- Closes the front of a headstock's sheet cover, behind the chuck, against powder and hot spatter.
- Heights are from the floor, widths from the spindle's axis, which lies 1,160 mm up.
- The cover is a shell of 2 mm steel sheet. Its front edge leans back 4.2°. Outside, it is 848 mm wide up to a height of 460, then tapers to 796 mm at its top at 1,478, with 40 mm top corners.
- The machine's deck lies at 420.
- The spindle bearing, 525 mm across, stands through the panel's plane and does not touch it.
- The headstock's steel face plate, 660 mm wide and up to a height of 1,440, carries the bearing behind the panel. The gap between plate and panel shrinks from 86 mm at the plate's foot to 13 mm at its top.
- The finished cover, panel included, is lowered from above over the mounted bearing.
- No load but handling.
- 30 a year.

Because the cover comes down over a bearing that is already there, the opening can't be a round hole. It is an arch, 550 mm wide and open at the foot, with its crown 275 mm above the spindle's axis. That leaves 12.5 mm round the 525 mm bearing.

Below the bearing, though, the arch stays open, 550 mm wide and 475 mm high. The face plate stops what flies straight in, but powder drifts round its edges into the cover, so the panel alone does not close the front. Each leg therefore has three 3.2 mm holes, 10 mm from the arch's edge and 450, 790 and 1,130 mm up, for 4.2 mm tapping screws. They hold a separate closing plate of 2 mm sheet, put on from the front once the cover is down and before the chuck. It is asked of the cover's designer: 590 mm wide, from the panel's foot up to the spindle's axis, its top hollowed to a radius of 275 mm about that axis, with six 4.8 mm holes to match the panel's. Seen from the front, 12.5 mm round the bearing and the slit under the foot then stay open, and some powder will still drift in there. Until the closing plate is made and fitted, the whole opening below the bearing lets powder in.

The outline follows the shell's outside, so the panel caps the shell's edge and is welded there. As it leans 4.2°, its heights are stretched by 1/cos 4.2°, which makes the flat blank 1,059 mm high. The foot ends 2 mm above the deck.

It is laser-cut from 2 mm DC01, like the shell, so that the weld joins equal thicknesses, and powder coated. Legs at least 131 mm wide and a bridge of 43 mm remain, enough for a panel that the shell holds along both sides and the top.

The part in CadQuery (millimetres):

```python
"""Head front. The leaning panel behind the chuck, drawn upright."""

import math
import cadquery as cq

SHEET = 2
CENTRE_HEIGHT = 1160
DECK_TOP = 420
HEAD_BASE_HALF_WIDTH = 422
HEAD_TOP = 1478
HEAD_TOP_HALF_WIDTH = 398
HEAD_FOOT = 410
LEAN = 4.2

HOOD_FOOT_Y, HOOD_KNEE = HEAD_BASE_HALF_WIDTH + SHEET, 460


def stretch(z):
    """A height on the upright hood, measured along the leaning panel."""
    lean = math.radians(LEAN)
    return HEAD_FOOT + (z - HEAD_FOOT + 7 * math.tan(lean)) / math.cos(lean)


foot, knee, top = stretch(DECK_TOP + 2), stretch(HOOD_KNEE), stretch(HEAD_TOP)
slope = math.atan((HOOD_FOOT_Y - HEAD_TOP_HALF_WIDTH) / (top - knee))
reach = 2 * SHEET * math.tan(slope / 2)  # from the knee to the ends of its arc

panel = (
    cq.Workplane("YZ", origin=(-8, 0, 0))
    .moveTo(0, foot)
    .lineTo(HOOD_FOOT_Y, foot)
    .lineTo(HOOD_FOOT_Y, knee - reach)
    .tangentArcPoint(
        (HOOD_FOOT_Y - reach * math.sin(slope), knee + reach * math.cos(slope)),
        relative=False,
    )
    .lineTo(HEAD_TOP_HALF_WIDTH, top)
    .lineTo(0, top)
    .close()
    .extrude(SHEET)
    .mirror("XZ", union=True)
    .edges("|X")
    .edges(">Z")
    .fillet(40)
)

arch_top = stretch(CENTRE_HEIGHT + 275)
opening = (
    cq.Workplane("YZ", origin=(-8, 0, 0))
    .center(0, arch_top / 2)
    .slot2D(arch_top, 2 * 275, 90)
    .extrude(SHEET)
)

# for the closing plate's tapping screws
screw_holes = (
    cq.Workplane("YZ", origin=(-8, 0, 0))
    .pushPoints([(y, stretch(z)) for y in (-285, 285) for z in (450, 790, 1130)])
    .circle(3.2 / 2)
    .extrude(SHEET)
)

result = panel.cut(opening).cut(screw_holes)
```
